Squeezing this part frees a valve's hand lever; letting go locks it again. Datum: the stem's axis, x along the lever, z from the underside of a notched plate 3 mm thick.

The plate's notches are 6 mm wide, with their roots at radius 54.5 mm and tooth tips at 59 mm. The part must fill a notch when at rest and drop clear below the plate when its outer end is lifted 10°. It hinges on a 5 mm rivet across the lever at x 108, z 14, between guide faces 21.3 mm apart. The lever's hollow is 23 mm wide, from x 64 to 240, with its ceiling at z 23.5. Two ribs across it, at x 74 and 194, meet the tops of the part's walls and stop it at rest and at 10°. A spring, 14 mm outside and 11 mm inside, pushes down with 23 N at x 168, its axis leaning 12° outward at the top.

Locked, it resists 60 N m about the stem. Four gloved fingers pull it, outdoors. We make 3,000 a year and have no progressive dies.

The nose takes 60 N m at about 56.5 mm, or 1,060 N, on a contact of 2 × 2.5 mm: 210 MPa, repeated at every use. Mild steel S235 presses easily into a channel but would wear there, so the part is case hardened after forming.

The blank is laser cut from 2.5 mm sheet and pressed to a channel 21 mm wide, 0.15 mm a side inside the guides. The pivot holes, 5.4 mm, are pierced after pressing so that they line up.

The web runs on past the walls as a nose 5.5 mm wide, with 2.5 mm radii at its root. It enters the notch with 0.25 mm a side. The nose lies 52 mm inboard of the pivot, so a 10° squeeze takes it nearly 6 mm below the plate. Outboard, the web slopes down at 12° to meet the fingers, and a pressed dimple 2 mm high centres the spring.

CAD program (CadQuery, mm):

```python
"""Trigger."""

from math import radians, tan
import cadquery as cq

LEVER_TOP = 32
COAT_ROOM = 0.1
PIVOT_X = 108
PIVOT_Z = 14
NOSE_X, SHOULDER_X, SHOULDER_TOP, TOE, KNEE, TAIL_ANGLE, TAIL_X = 55.5, 60, 5.5, (63, -1), (112, 4.5), 12, 230
TRIGGER_WEB = [(TOE, 12), ((83, 6), 40), (KNEE, 120)]  # corners of the underside, with their radii
TRIGGER_RIM = [(TAIL_X, -12.5), (206, -3), (131, 14), (113, 21.6), (102, 21.6), (92, 15), (76, 15), (SHOULDER_X, SHOULDER_TOP)]
TRIGGER_W = 21
TRIGGER_T = 2.5
TRIGGER_BEND = 2
TRIGGER_HOLE = 5.4
NOSE_W, NOSE_ROOT_R, NOSE_RISE = 5.5, 2.5, 12
SPRING_AT = 57
DIMPLE_R = 8
DIMPLE_H = 2
SPRING_SEAT = (
    cq.Location((KNEE[0], 0, KNEE[1]), (0, 1, 0), TAIL_ANGLE)
    * cq.Location((SPRING_AT, 0, TRIGGER_T + COAT_ROOM))
)


def outline(points, corners):
    """A closed outline through the points, rounded at the given corners, each with its radius."""
    wire = cq.Wire.makePolygon([cq.Vector(*p) for p in points], close=True)
    for corner, radius in corners:
        vertex = cq.selectors.NearestToPointSelector((*corner, 0)).filter(wire.Vertices())
        wire = wire.fillet2D(radius, vertex)
    return wire


def across(wire, half_width):
    """The outline, seen from the side, as a solid that reaches half_width to both sides."""
    return (
        cq.Workplane("XZ", origin=(0, half_width, 0))
        .placeSketch(cq.Sketch().face(wire))
        .extrude(2 * half_width)
    )


def trigger_side():
    """The line to which the trigger's walls and nose are trimmed, seen from the side."""
    return outline(
        [(NOSE_X, SHOULDER_TOP), (NOSE_X, -LEVER_TOP), (TAIL_X - 4, -LEVER_TOP), *TRIGGER_RIM],
        [(p, 2 * TRIGGER_T) for p in TRIGGER_RIM[:-1]],
    )


def trough(inset):
    """The room inside the trigger's outer skin, or inset from it, open upward."""
    start, end = NOSE_X - TRIGGER_W, TAIL_X + TRIGGER_W
    nose = (start, TOE[1] + (TOE[0] - start) * tan(radians(NOSE_RISE)))
    tail = (end, KNEE[1] - (end - KNEE[0]) * tan(radians(TAIL_ANGLE)))
    side = outline(
        [(start, 2 * LEVER_TOP), nose, *(p for p, _ in TRIGGER_WEB), tail, (end, 2 * LEVER_TOP)],
        TRIGGER_WEB,
    )
    if inset:
        side = side.offset2D(-inset, "intersection")[0]
    room = (
        across(side, TRIGGER_W / 2 - inset)
        .edges("not |Y")
        .filter(lambda e: SHOULDER_X < e.Center().x < TAIL_X and e.Center().z < LEVER_TOP)
        .fillet(TRIGGER_BEND + TRIGGER_T - inset)
    )
    # Dimple that locates the spring
    dimple = cq.Workplane(
        cq.Plane(SPRING_SEAT * cq.Location((0, 0, DIMPLE_H - DIMPLE_R)))
    ).sphere(DIMPLE_R - TRIGGER_T + inset)
    return room.cut(dimple)


trigger = trough(0).cut(trough(TRIGGER_T)).intersect(across(trigger_side(), TRIGGER_W))

# The web runs on as a short, straight nose that lies level with the notch plate
nose_sides = (
    cq.Workplane("XY")
    .pushPoints([(SHOULDER_X - TRIGGER_W / 2, s * (TRIGGER_W + NOSE_W) / 2) for s in (-1, 1)])
    .box(TRIGGER_W, TRIGGER_W, 2 * LEVER_TOP)
    .edges("|Z")
    .fillet(NOSE_ROOT_R)
)
trigger = trigger.cut(nose_sides)

pivot_hole = (
    cq.Workplane("XZ", origin=(PIVOT_X, 0, PIVOT_Z))
    .circle(TRIGGER_HOLE / 2)
    .extrude(TRIGGER_W, both=True)
)
trigger = trigger.cut(pivot_hole)

result = trigger
```
